The dust tower of a sanding robot weighs about 70 kg, is 1.4 m tall and stands on a steel deck. This is its base, on which the rest is welded. Datum: the tower's front left corner on the deck; x right, y to the rear.

- The tower is 440 × 258 mm. Its front plate fills y = 0 to 3; its rear corners have a 30 mm radius.
- Two upright plates stand on the base at x = 110 to 116 and 434 to 440, from y = 3 to 228.
- M8 × 20 screws come up through the 12 mm deck at x = 30 and 250, y = 58 and 215.
- Cables rise through a 50 mm port at (68, 71).
- A brake 84 mm in diameter lies in the deck, centred at (120, -33), its top level with the deck's. The base must not rest on it.
- Allow for half the tower's weight acting sideways at 0.7 m.
- One per robot, 100 a year.

The screws set the thickness. They reach 20 - 12 = 8 mm past the deck, so an 8 mm plate uses all of that as thread and nothing stands up inside the tower. Sideways, 343 N × 0.7 m = 240 N m over 157 mm between the rows pulls each of two screws with about 0.8 kN, which is easy for M8 in S235.

The plate is laser-cut, 440 mm wide, and runs from the front plate's back at y = 3 to y = 228. It stops where the tower's rear corners begin to curve, so it stays a plain rectangle and still carries both upright plates as far as their rear edges.

A notch in the front edge, 64 mm wide and reaching back to y = 13, clears the brake's rim by 4 mm. The left upright plate crosses this notch, so its front 10 mm has no base under it; the other 215 mm is enough to weld it by. A 50 mm hole continues the cable port. After welding, the tower is powder coated as one piece.

The part in CadQuery (millimetres):

```python
"""Tower foot."""

import cadquery as cq

PORT_D = 50
TOWER_PORT = (-52, 243)  # cables to the tower
SHEET = 2  # covers
MAST_Y = 139
SCREW_BRAKE_D = 84
TOWER_X = -120
TOWER_Y = 172
TOWER_W = 440
TOWER_D = 258
TOWER_R = 28
TOWER_WALL = 3
TOWER_FOOT = 8
TOWER_SCREW_D = 8
TOWER_SCREWS = [(x, y) for x in (30, 250) for y in (58, 215)]
TIE_Y = TOWER_Y - MAST_Y  # the tower's front, from the mast
BRAKE_NOTCH_XS = [x - TOWER_X for x in (-32, 32)]  # the tower stands clear of the lift's brake
BRAKE_NOTCH_Y = SCREW_BRAKE_D / 2 - TIE_Y + 4

foot = (
    cq.Workplane("XY", origin=(0, TOWER_WALL, 0))
    .box(TOWER_W, TOWER_D - TOWER_R - SHEET - TOWER_WALL, TOWER_FOOT, centered=False)
)

brake_notch = (
    cq.Workplane("XY", origin=(BRAKE_NOTCH_XS[0], -TOWER_FOOT, 0))
    .box(BRAKE_NOTCH_XS[1] - BRAKE_NOTCH_XS[0], BRAKE_NOTCH_Y + TOWER_FOOT, TOWER_FOOT, centered=False)
    .edges("|Z")
    .fillet(4)
)

port = (
    cq.Workplane("XY")
    .center(TOWER_PORT[0] - TOWER_X, TOWER_PORT[1] - TOWER_Y)
    .circle(PORT_D / 2)
    .extrude(TOWER_FOOT)
)

# Tapped holes
screw_holes = (
    cq.Workplane("XY")
    .pushPoints(TOWER_SCREWS)
    .circle(TOWER_SCREW_D / 2)
    .extrude(TOWER_FOOT)
)

result = foot.cut(brake_notch).cut(port).cut(screw_holes)
```
